A stepper motor with a lead screw shifts the lift column of a microplate dispenser by 10 mm, and this bracket holds the motor on the flat base plate. The motor is a NEMA 17, 42.3 mm square and 34 mm long, with a 22 mm pilot and M3 threads 31 mm apart; its axis lies level, 30 mm above the base, and the screw pushes or pulls along it with up to 100 N when it stalls. Measured from the motor's front face, the moving nut, 22 mm across, and its screw heads come as near as 4.5 mm in front, the lift foot that carries the nut comes as near as 11 mm, and the base is free for 33 mm behind; spilled water or ethanol may reach the spot, and we need 300 brackets a year.

Only 4.5 mm lies between the motor's face and the nut's screws, so the bracket is an angle of 3 mm sheet, which leaves 1.5 mm free. The heads of the motor's screws stand out further than that, but beside the nut: they sit 21.9 mm from the axis, and the nut reaches only 11 mm. Stainless steel 304 is stiff at that thickness, needs no coating against spills, and is laser-cut and bent once, with an inside radius of 3 mm.

The foot is 20 mm long and points backward under the motor, where the base is free. The bracket is 68 mm wide, so that its two foot holes, 56 mm apart, lie outside the 42.3 mm motor and a screwdriver reaches them from above.

At stall, 100 N acts 30 mm above the base, or 3,000 N mm. The weakest section is the foot across its two 3.4 mm holes: 3,000 x 6 / (61.2 x 3²) = 33 MPa, where 304 yields near 205. The upright has a 22.4 mm hole for the motor's pilot and four 3.4 mm holes around it.

The model, in CadQuery:

```python
"""Row bracket. It stands on the base at z = 0 and x points backward; the motor's front face lies against the upright at x = 3."""

import cadquery as cq

CLEAR = {2.2: 2.5, 2.5: 2.9, 3: 3.4, 4: 4.5}
block_h = 13
nema17 = (42.3, 34, 22, 5)
nema17_holes = [(x, y) for x in (-15.5, 15.5) for y in (-15.5, 15.5)]
row_nut_z = 17
bracket_feet = [(13, y) for y in (-28, 28)]
arm_t = 3


def angle(t, half, leg, height):
    """Sheet bent once, inside radius t: the web stands on x = 0 and the leg lies along +x."""
    return (
        cq.Workplane("XZ")
        .polyline([(0, 0), (leg, 0), (leg, t), (t, t), (t, height), (0, height)])
        .close()
        .extrude(half, both=True)
        .edges(cq.selectors.NearestToPointSelector((t, 0, t)))
        .fillet(t)
        .edges("|Y and <X and <Z")
        .fillet(2 * t)
        .edges("(|X and >Z) or (|Z and >X)")
        .fillet(3)
    )


sheet = angle(arm_t, 34, 20, 52)

motor_face = cq.Workplane("YZ", origin=(0, 0, block_h + row_nut_z))
motor_bore = motor_face.circle((nema17[2] + 0.4) / 2).extrude(arm_t)
motor_screws = motor_face.pushPoints(nema17_holes).circle(CLEAR[3] / 2).extrude(arm_t)
foot_screws = cq.Workplane("XY").pushPoints(bracket_feet).circle(CLEAR[3] / 2).extrude(arm_t)

bracket = sheet.cut(motor_bore).cut(motor_screws).cut(foot_screws)

result = bracket
```
